A toy robot's left fist is also the front of a launcher for three darts. Datum: centre of the fist's rear face; x across, y toward the forearm's underside, z forward.

- The forearm's opening is 25.7 by 24.7 mm with round corners, in a wall from z = 1.6 to 3.1. A rib of the forearm lies at z = −0.15. The fist must not pull out under 15 N.
- Three plungers, 4.5 mm thick, slide along z at (±7.7, 5.1) and (0, −8.3). At rest their tips are at z = 20 and their 7.4 mm collars press on the rear face. Cocked, each pushes with 3 N.
- A spring plate behind has two 6 mm posts at (±7.2, −4.4). Their shoulders meet the rear face, and the pegs on their ends, 4.4 mm thick and 4.5 mm long, enter the fist.
- Darts: soft cups, 15 mm wide, on 4.5 mm shafts, whose last 20 mm are split by a 2.2 mm slot.
- A nail of 1.5 mm or thicker must not reach a plunger (ISO 8124-1).
- It should look like a closed fist. 100,000 a year.

The nail rule decides the mouths. Each bore narrows from 5.2 mm at the back to 4.8 mm at the front, and a bar 2 mm wide crosses it. That leaves a window of (4.8 − 2) / 2 = 1.4 mm on either side, too narrow for the nail. The dart's slot straddles the bar with 0.2 mm of play, so its two prongs pass. The bar is 2.4 mm deep and starts at z = 20.3, just clear of the plungers' tips.

A flange, 1.5 mm thick and 0.9 mm proud all round, sits between the forearm's rib and wall and holds the fist.

The sockets for the posts are 4.32 mm wide over 2.8 mm of their depth, a press fit. Muzzle, plungers, springs and plate then go into the forearm as one unit.

The piece is injection moulded in ABS. Ten blind hollows from the back thin the fist, so that it sinks less as it cools. Four, in the middle and at the flanks, aren't enough: they leave solid lumps, 5.4 mm thick round (±5.4, −9) and 5 mm round (±4.9, 9.3) and (±6.2, 0.2), which sink beside outer walls of about 1.4 mm. So each of these six places has a blind hollow too, 2.6 mm wide and as deep as the others. The thickest lump left is 4.3 mm at the back and 4.7 mm at the hollows' ends, round (±2.9, −4.5), far from the fist's sides; look for sinks in the knuckles over it on the first mouldings, and in the fist's sides by the posts' sockets, where lumps of 3.6 mm are left. Finger blocks and grooves make the front look like knuckles.

The model, in build123d:

```python
"""Muzzle. Only a dart's slit tail passes the guard in a mouth and reaches the plunger."""

from math import acos, copysign, radians, sin, tan
from build123d import *

WALL = 1.5
DRAFT = 0.6
PLAY = 0.1  # a side, between mouldings that locate each other
LAND = 2.8  # the part of a deep bore that fits and has no draft
WRIST = 49
FIST = {"left": (25.5, 24.5, 22), "right": (19, 17.6, 18)}  # width, thickness, length
FIST_EDGE, HAND_FLANGE, HAND_RIM, KNUCKLE = {"left": 1, "right": 1.7}, 1.5, 0.9, 2.1
BORES, BORE_D = [(-7.7, 5.1), (7.7, 5.1), (0, -8.3)], (4.8, 5.2)  # further apart than a dart's cup is wide; at the mouth and at the back
GUARD_W, GUARD_L = 2, 2.4  # a bar across each mouth leaves two windows of 1.4, too narrow for the 1.5 mm nail of ISO 8124-1
MUZZLE_CORES = [(0, 0.6, 7.4), (0, 8.4, 5), *((s * x, y, 2.6) for x, y in ((10, 0), (6.2, 0.2), (4.9, 9.3), (5.4, -9)) for s in (-1, 1))]  # x, y, width; they leave no lump over 3.6 mm beside the outer walls
POSTS = [(-7.2, -4.4), (7.2, -4.4)]
POST_PEG = (4.4, 4.5)
MUZZLE_BACK = WRIST - WALL - PLAY - HAND_FLANGE
GUARD_TOP = WRIST - MUZZLE_BACK + FIST["left"][2] - KNUCKLE - 0.3


def flipped(points):
    return [(-p[0], *p[1:]) for p in reversed(points)]


def both(half):
    """A symmetric outline from its right half."""
    return [p for p in half if p[0]] + flipped([p for p in half if p[0]])


def box(x0, x1, y0, y1, r=0):
    return [(x0, y0, r), (x1, y0, r), (x1, y1, r), (x0, y1, r)]


def outline(points, z=0, grow=0, smooth=False):
    """A closed wire through corners (x, y, radius) at height z, moved outward by grow."""
    spots = [Vector(p[0], p[1], z) for p in points]
    trios = lambda v: zip(v[-1:] + v[:-1], v, v[1:] + v[:1])
    turn = copysign(1, sum(b.cross(c).Z for _, b, c in trios(spots)))
    moved = []
    for a, b, c in trios(spots):
        m, n = ((q - p).normalized().cross(Vector(0, 0, turn)) for p, q in ((a, b), (b, c)))
        moved.append(b + (m + n) * (grow / (1 + m.dot(n))))
    if smooth:
        return Wire([Edge.make_spline(moved, periodic=True)])
    corners = []
    for (a, b, c), p in zip(trios(moved), points):
        u, v = (a - b).normalized(), (c - b).normalized()
        r = max(p[2] + grow * turn * copysign(1, v.cross(u).Z), 0.2) if len(p) > 2 and p[2] else 0
        half = acos(u.dot(v)) / 2
        corners.append((b + u * (r / tan(half)), b + (u + v).normalized() * (r / sin(half) - r), b + v * (r / tan(half))) if r else (b,))
    edges = []
    for this, after in zip(corners, corners[1:] + corners[:1]):
        if len(this) > 1:
            edges.append(Edge.make_three_point_arc(*this))
        edges.append(Edge.make_line(this[-1], after[0]))
    return Wire(edges)


def pad(points, z0, z1, draft=DRAFT, grow=0, smooth=False):
    """A prism that has the given outline at z0 and widens by draft toward z1."""
    if not draft:
        return Solid.extrude(Face(outline(points, z0, grow, smooth)), (0, 0, z1 - z0))
    return Solid.make_loft([outline(points, z0, grow, smooth), outline(points, z1, grow + abs(z1 - z0) * tan(radians(draft)), smooth)], ruled=True)


def peg(at, d, z0, z1, draft=DRAFT):
    """A round of diameter d at z0 that widens by draft toward z1."""
    base = Plane((at[0], at[1], z0), x_dir=(0.6, 0.8, 0), z_dir=(0, 0, z1 - z0))
    if not draft:
        return Solid.make_cylinder(d / 2, abs(z1 - z0), base)
    return Solid.make_cone(d / 2, d / 2 + abs(z1 - z0) * tan(radians(draft)), abs(z1 - z0), base)


def turned(profile, on=Plane.XY):
    """A solid turned about the plane's normal from corners (radius, place, corner radius)."""
    return on * Solid.revolve(Plane.XZ * Face(outline(profile)), 360, Axis.Z)


def across_y(points, y0, y1, draft=0, grow=0):
    """A prism along Y of corners (x, z)."""
    return Plane.XZ * pad(points, -y0, -y1, draft, grow)


def wrist_outline(hand):
    w, t, _ = FIST[hand]
    return box(-w / 2, w / 2, -t / 2, t / 2, t * 0.41)


def fist_form(hand, inset=0):
    """Along Z from the back of its flange; the knuckles lie at the far end."""
    w, t, length = FIST[hand]
    end, edge = WRIST - MUZZLE_BACK + length - KNUCKLE, FIST_EDGE[hand]
    rings = [(0.5 - inset, 0), (end - 4, -0.3), (end - 1.4, -0.4 * edge), (end, -edge)]
    return Solid.make_loft([outline(wrist_outline(hand), z - inset * (k > 1), grow - inset) for k, (z, grow) in enumerate(rings)], ruled=True)


def fist(hand):
    w, t, length = FIST[hand]
    end, pitch, joint = WRIST - MUZZLE_BACK + length, (w - 4.5) / 4, (t - 4.5) / 3
    with BuildPart() as part:
        add(fist_form(hand))
        flange = [(0, -0.3), (0.3, 0), (HAND_FLANGE - 0.3, 0), (HAND_FLANGE, -0.3)]
        add(Solid.make_loft([outline(wrist_outline(hand), z, HAND_RIM + grow) for z, grow in flange], ruled=True))
        joints = []
        for i in range(4):  # four curled fingers of three joints each
            for j in range(3):
                x, y, outer = (i - 1.5) * pitch, (j - 1) * joint, (i in (0, 3)) + (j != 1)
                near = 0.9 if outer == 2 else 1
                top = end - 0.9 * outer
                joints.append(pad(box(x * near - pitch / 2 + 0.8, x * near + pitch / 2 - 0.8, y * near - joint / 2 + 0.8, y * near + joint / 2 - 0.8), top, top - 2.6, 28))
        add(pad(wrist_outline(hand), end - 6, end + 1, -DRAFT, -0.75) & (joints[0] + joints[1:]))
        gaps = [pad([(x, s * (t / 2 - 0.1)), (x + 2, s * (t / 2 + 2)), (x - 2, s * (t / 2 + 2))], end - 13, end - 1, 3.5) for x in (-pitch, 0, pitch) for s in (1, -1)]
        add(gaps, mode=Mode.SUBTRACT)
    return part.part


depth, under, d = WRIST - MUZZLE_BACK + FIST["left"][2], GUARD_TOP - GUARD_L, POST_PEG[0]
mouth, r, half = BORE_D[0] / 2, BORE_D[1] / 2, GUARD_W / 2
with BuildPart() as muzzle:
    add(fist("left"))
    add([peg((x, y), across, -1, depth - 4.4, -DRAFT) for x, y, across in MUZZLE_CORES], mode=Mode.SUBTRACT)
    socket = [(0, -1), (d / 2 + 0.4, -1), (d / 2 + 0.3, 0), (d / 2 - 0.04, 0.3), (d / 2 - 0.04, LAND + 0.3), (d / 2 - 0.25, depth - 4.4), (0, depth - 4.4)]
    add([turned(socket, Plane((*p, 0))) for p in POSTS], mode=Mode.SUBTRACT)
    bore = turned([(0, -1), (r + 0.3, -1), (r + 0.3, 0), (r, 0.4), (mouth, under), (mouth, GUARD_TOP), (mouth + 0.1, depth + 1), (0, depth + 1)])
    bore -= across_y(both([(half, under), (half, GUARD_TOP - 0.8), (half - 0.6, GUARD_TOP)]), -r - 1, r + 1)
    with Locations(BORES):
        add(bore, mode=Mode.SUBTRACT)

result = muzzle.part
```
